Design the blade for a two-bladed drone rotor that turns anticlockwise, seen from above. It swings on a 12 mm bush 24 mm from the shaft, in a 6 mm gap between nylon washers that a spring presses onto it, folds 90 degrees by hand either way, and must clear a block whose face is 16.5 mm from the bush's axis; the next rotor's shaft is 728 mm away. Two blades together must lift 63 N at 5,650 rpm for about 1.8 N m, and 114 N at 7,600 rpm; they meet dust, rain and spray, break in crashes, and are needed at 6,000 a year.

A twisted blade that gets broken and replaced in pairs has to come out alike every time, so I injection-mould it in glass-filled nylon, gated at the root. Each one is weighed and paired within 0.05 g.

The tip runs at a radius of 248 mm, well clear of the next rotor. That is small for 114 N, so the blade is wide and coarse: it reaches 51 mm across, seen from above, and the pitch falls from 22 degrees near the root to 10.5 at the tip. The thickness falls from 5.8 to 1.4 mm, which keeps mass away from the tip. The trailing edge is a blunt 0.8 mm, so the mould fills.

At full speed the blade pulls with about 2.2 kN. The eye is 32 mm across and 6 mm thick round a 12.15 mm bore, so 119 mm² carry it at some 18.5 MPa. A small flat on the eye takes the gate's stub.

The part in CadQuery (millimetres):

```python
"""Propeller blade CCW. Blades are weighed, and paired within 0.05 g.

The origin is on the bush's axis, 24 mm from the shaft, at half the eye's thickness; x runs to the tip, y to the leading edge and z up.
"""

import math
import cadquery as cq

BLADE_T = 6
BLADE_R = 16
BUSH_D = 12
GATE_LAND = 0.3
BLADE_ROWS = [(20, 13, -13, 5.8, 0), (32, 15, -19, 5.2, 13), (52, 18, -28, 4.2, 22), (80, 20, -31, 3.6, 20.5), (120, 18, -29, 3, 16.5),
              (164, 14, -24, 2.4, 13.5), (202, 9, -18, 1.8, 11.5), (224, 1, -14, 1.4, 10.5)]


def aerofoil(x, lead, trail, thick, pitch, land=0.8):
    """A section with a round nose, a fuller back and a blunt trailing edge."""
    back = 0.5 if pitch == 0 else 0.72
    points = []
    for n in range(17):
        t = math.pi * n / 8
        s = (1 + math.cos(t)) / 2
        y = lead + (trail - lead) * s
        bulge = 2.6 * math.sqrt(s) * (1 - s) * (thick - 0.6 * land) * (back if n < 8 else back - 1)
        points.append((y, y * math.tan(math.radians(pitch)) + bulge + math.copysign(land / 2, 8 - n) * math.sqrt(s)))
    return cq.Workplane("YZ", origin=(x, 0, 0)).spline(points).close().val()


root, shank = BLADE_ROWS[0][0], BLADE_ROWS[0][1] + 0.5
eye = cq.Workplane("XY").circle(BLADE_R).extrude(BLADE_T / 2, both=True)
neck = (
    cq.Workplane("XY")
    .polyline([(0, -BLADE_R), (root / 2, -BLADE_R), (root, -shank), (root, shank), (root / 2, BLADE_R), (0, BLADE_R)])
    .close()
    .extrude(BLADE_T / 2, both=True)
)
# plan and twist
aerofoils = cq.Workplane(obj=cq.Solid.makeLoft([aerofoil(*row) for row in BLADE_ROWS]))
bore = cq.Workplane("XY").circle((BUSH_D + 0.15) / 2).extrude(BLADE_T, both=True)
gate = (
    cq.Workplane("XY")
    .box(GATE_LAND, 2 * BLADE_R, 2 * BLADE_T, centered=(False, True, True))
    .translate((-BLADE_R, 0, 0))
)

result = eye.union(neck).union(aerofoils).cut(bore).cut(gate)
```
